A V-twin's crankshaft drives two balancers at its own speed by an ISO 606 05B chain, and their sprockets have 21 teeth. We need the one on the crank.

Measure from the shaft's 50 mm shoulder. The seat is 34.03 mm in diameter, ground from 3 to 13 mm and undercut 0.3 mm deep before that, with a 0.8 mm fillet at the shoulder. A 42 mm bearing race follows at 17 mm and bears on your part. The chain runs at 11.6 mm. The balancers take up to 55 N·m. If one jams, the crank should go on turning before the chain breaks at 4.4 kN. The fitter must be able to time the part to a dimple in the flywheel, in line with the crankpin, and see later whether it has moved. Bores and seats can be measured and paired. It runs in oil mist; 40,000 a year.

Crank speed means 21 teeth here too, on a 26.84 mm pitch radius. The part must drive and yet be able to slip, so it has a plain 34.00 mm bore with no key. Pairing holds the interference to 0.03 mm.

Only the 10 mm of ground seat touch, but the hub reaches just 3 and 4 mm past them, so they stretch all 17 mm of it. With 0.03 mm of interference, a 17 mm seat would press at about 36.5 MPa, or 66 kN in all. The shorter seat sinks a little more into the shaft, which leaves about 60 kN, at a radius of 17 mm. I estimate that it slips at 82 to 204 N·m, for friction of 0.08 to 0.2. That is above 55 N·m. The chain breaks at 4,400 × 0.0268 = 118 N·m, so from a friction of about 0.12 the chain would go first. Before the part is made, a slip test must narrow the range: the fit has to hold 55 N·m and let go below 118 N·m. If it lets go too late, it needs less interference; if no fit does both, it needs a stronger chain.

The blank is 16MnCr5, turned from tube. The teeth are milled, then it is carburised and the bore is ground. A 44 mm hub fills the 17 mm between shoulder and race, and gives the fit its length. The teeth are 2.8 mm wide, with bevelled tips that lead the chain on. Two drilled dots, on the teeth either side of one gap, line up with the dimple and show any slip.

CAD program (CadQuery, mm):

```python
"""Sprocket."""

import math
import cadquery as cq

CHAMFER = 0.5
SHAFT_FILLET = 0.8
SPROCKET_BORE = 34
TEETH, CHAIN_PITCH, TIP_D, TOOTH_W = 21, 8, 56.5, 2.8
SEATING_R, SEATING_ANGLE, FLANK_R, FLANK_ANGLE = 2.55, 120, 15, 15
TOOTH_BEVEL, TOOTH_BEVEL_H = 0.7, 2.5
SPROCKET_W, HUB_D, HUB_FRONT = 17, 44, 4
HUB_CHAMFER = 1  # clears the shaft's fillet
DOT_D, DOT_R = 1.5, 24.7  # timing dots on the two teeth beside the gap that faces the crankpin
DOT_ANGLES = (-180 / TEETH, 180 / TEETH)
PITCH_R = CHAIN_PITCH / 2 / math.sin(math.pi / TEETH)


def polar(radius, angle):
    return radius * math.cos(math.radians(angle)), radius * math.sin(math.radians(angle))


def drill_point(d):
    return d / 2 / math.tan(math.radians(59))


front = SPROCKET_W - HUB_FRONT
back, hub, tip = front - TOOTH_W, HUB_D / 2, TIP_D / 2


def sprocket_profile():
    """The turned blank's outside, from its back to its front."""
    return [(hub - CHAMFER, 0), (hub, CHAMFER), (hub, back), (tip - TOOTH_BEVEL_H, back), (tip, back + TOOTH_BEVEL),
            (tip, front - TOOTH_BEVEL), (tip - TOOTH_BEVEL_H, front), (hub, front), (hub, SPROCKET_W - CHAMFER), (hub - CHAMFER, SPROCKET_W)]


def tooth_gap():
    """Flank, roller seat and flank of the gap at +x."""
    angle = 180 - SEATING_ANGLE / 2
    seat_x, seat_y = polar(SEATING_R, angle)
    centre_x, centre_y = polar(SEATING_R + FLANK_R, angle)

    def flank(turn):
        x, y = polar(FLANK_R, angle - 180 + turn)
        return PITCH_R + centre_x + x, centre_y + y

    (mid_x, mid_y), (end_x, end_y) = flank(FLANK_ANGLE / 2), flank(FLANK_ANGLE)
    return (
        cq.Workplane("XY")
        .moveTo(end_x, end_y)
        .threePointArc((mid_x, mid_y), (PITCH_R + seat_x, seat_y))
        .threePointArc((PITCH_R - SEATING_R, 0), (PITCH_R + seat_x, -seat_y))
        .threePointArc((mid_x, -mid_y), (end_x, -end_y))
        .close()
    )


bore = SPROCKET_BORE / 2
sprocket = (
    cq.Workplane("XZ")
    .polyline([(bore, HUB_CHAMFER), (bore + HUB_CHAMFER, 0), *sprocket_profile(), (bore + CHAMFER, SPROCKET_W), (bore, SPROCKET_W - CHAMFER)])
    .close()
    .revolve(360, (0, 0, 0), (0, 1, 0))
    # the hub's corners with the toothed disc
    .edges(cq.selectors.BoxSelector((-hub - 1, -hub - 1, back - 1), (hub + 1, hub + 1, front + 1), boundingbox=True))
    .fillet(SHAFT_FILLET)
)

gap = tooth_gap().extrude(SPROCKET_W)
for i in range(TEETH):
    sprocket = sprocket.cut(gap.rotate((0, 0, 0), (0, 0, 1), i * 360 / TEETH))

dot = cq.Solid.makeCone(DOT_D / 2, 0, drill_point(DOT_D), cq.Vector(0, 0, 0), cq.Vector(0, 0, -1))
dots = (
    cq.Workplane("XY", origin=(0, 0, front))
    .pushPoints([polar(DOT_R, angle) for angle in DOT_ANGLES])
    .eachpoint(lambda loc: dot.moved(loc))
)

result = sprocket.cut(dots)
```
